Pushing this part in by 6.5 mm toward −x stops a clockwork motor; pulling it out lets it run. Sizes are from the output axis (x, y) and the face of the plate it slides on (z). Two 4 mm guide posts stand at (8, −18.5) and (45, −18.5), with 9 mm spring washers that press 4.5 N each on a 1.5 mm thickness. The motor's pallet pivots at (37.4, 3.3) and swings ±9°. Its left arm lies at z 0.65 to 2.15, with a straight lower edge at y −3.7 from x 13.9 to 24.4 when level; stopped, that edge must be held up. A gear of 32.5 mm radius turns above z 6.7. The hand reaches the part through a slit in the case wall at x 69, y −12.4 to −10.1, up to z 15.1; the back cover's edge is at x 72. It works dry at 300 °C, with 2 to 20 N; 20,000 a year.

One strip of 304, 1.5 mm thick, can be guide, stop and handle, so it is blanked and bent in a progressive die, then tumbled and polished.

The flat foot has two slots, 4.2 mm wide, that allow exactly 6.5 mm, so the posts are also the end stops. They stand 37 mm apart and in line with the tab, so the slide doesn't cock. Two washers and two rubbing faces give 2 × 9 N × 0.2 to 0.5, about 4 to 9 N.

A finger on the foot ends 0.1 mm below the pallet's level arm. Its 45° corner lifts an arm that happens to hang low. Pulled out, it stands 0.5 mm beyond the end of the level edge, and the sloped corner keeps it clear of the arm at full swing.

The upright flange begins at x 45, outside the gear even when pushed in. From it an arm passes edgewise through the slit and bends into a tab, which stays 2 mm outside the cover's edge when pushed home.

The model, in CadQuery:

```python
"""Stop slide. Its finger slides under a lug of the pallet and halves the swing, so that no tooth can pass."""

from math import cos, radians, sin
import cadquery as cq

RIVET_D = 4
COVER_T = 0.8
COVER_Z = 0.2
CUP_Z = COVER_Z + COVER_T  # the cup's flange lies on the cover all round
COVER_DIMPLE = 1.2
STRIP = 1.5  # stop slide and pallet
SLIDE_Y, TAB_X, TAB_Z, TAB_DROP = -10.5, 82, (7, 18), 10.5
PLATE_T = 1.2
DECK = CUP_Z + COVER_DIMPLE + PLATE_T  # inner face of the rear plate
MODULE = 0.8
MAIN_TEETH = 80
WHEEL_TEETH = 44
PINION_TEETH = 10
TRAIN_ANGLES = (90, 0, -43)  # from each wheel to the pinion that it drives
PALLET_OFF = 18
PALLET_LUG = (13, -7)
SLIDE_RIVETS, STROKE = [(8, -18.5), (45, -18.5)], 6.5  # far apart, and in line with the tab
FOOT_X, FOOT_Y, FLANGE_X, ARM_X = (3, 63), -24, 45, 51


def polar(radius, angle, about=(0, 0)):
    return about[0] + radius * cos(radians(angle)), about[1] + radius * sin(radians(angle))


TRAIN = [polar(MODULE * (MAIN_TEETH + PINION_TEETH) / 2, TRAIN_ANGLES[0])]
for heading in TRAIN_ANGLES[1:]:
    TRAIN.append(polar(MODULE * (WHEEL_TEETH + PINION_TEETH) / 2, heading, TRAIN[-1]))
PALLET_AT = polar(PALLET_OFF, -90, TRAIN[2])


def slide_foot():
    (x0, x1), root = FOOT_X, SLIDE_Y - 2 * STRIP
    finger, reach = PALLET_AT[0] - PALLET_LUG[0] + 0.5, PALLET_AT[1] + PALLET_LUG[1] - 0.1
    finger_box = cq.selectors.BoxSelector((finger - 1, root - 1, -1), (finger + 8, reach + 1, STRIP + 1))
    return (
        cq.Workplane("XY")
        .polyline([(x0, FOOT_Y), (x1, FOOT_Y), (x1, root), (finger + 7, root), (finger + 7, reach),
                   (finger + 3, reach), (finger, reach - 3), (finger, root), (x0, root)])
        .close()
        .extrude(STRIP)
        .edges("|Z and (<X or <Y)").fillet(2)
        .edges("|Z").edges(finger_box).fillet(1)
        .faces(">Z").workplane(origin=(0, 0, 0))
        .pushPoints([(x + STROKE / 2, y) for x, y in SLIDE_RIVETS])
        .slot2D(STROKE - 0.2 + RIVET_D + 0.2, RIVET_D + 0.2)
        .cutThruAll()
    )


low, high = (z - DECK for z in TAB_Z)

# the inside radius of each bend is one thickness
flange = (
    cq.Workplane("YZ", origin=(FLANGE_X, 0, 0))
    .moveTo(SLIDE_Y - 3 * STRIP, 0)
    .lineTo(SLIDE_Y - 2 * STRIP, 0)
    .tangentArcPoint((2 * STRIP, 2 * STRIP))
    .lineTo(SLIDE_Y, low + 4)
    .lineTo(SLIDE_Y - STRIP, low + 4)
    .lineTo(SLIDE_Y - STRIP, 2 * STRIP)
    .tangentArcPoint((-STRIP, -STRIP))
    .lineTo(SLIDE_Y - 3 * STRIP, STRIP)
    .close()
    .extrude(FOOT_X[1] - FLANGE_X)
)

arm = (
    cq.Workplane("XY", origin=(0, 0, low))
    .moveTo(ARM_X, SLIDE_Y)
    .lineTo(TAB_X - 2 * STRIP, SLIDE_Y)
    .tangentArcPoint((2 * STRIP, -2 * STRIP))
    .lineTo(TAB_X, SLIDE_Y - TAB_DROP)
    .lineTo(TAB_X - STRIP, SLIDE_Y - TAB_DROP)
    .lineTo(TAB_X - STRIP, SLIDE_Y - 2 * STRIP)
    .tangentArcPoint((-STRIP, STRIP))
    .lineTo(ARM_X, SLIDE_Y - STRIP)
    .close()
    .extrude(high - low)
)

result = slide_foot().union(flange).union(arm)
```
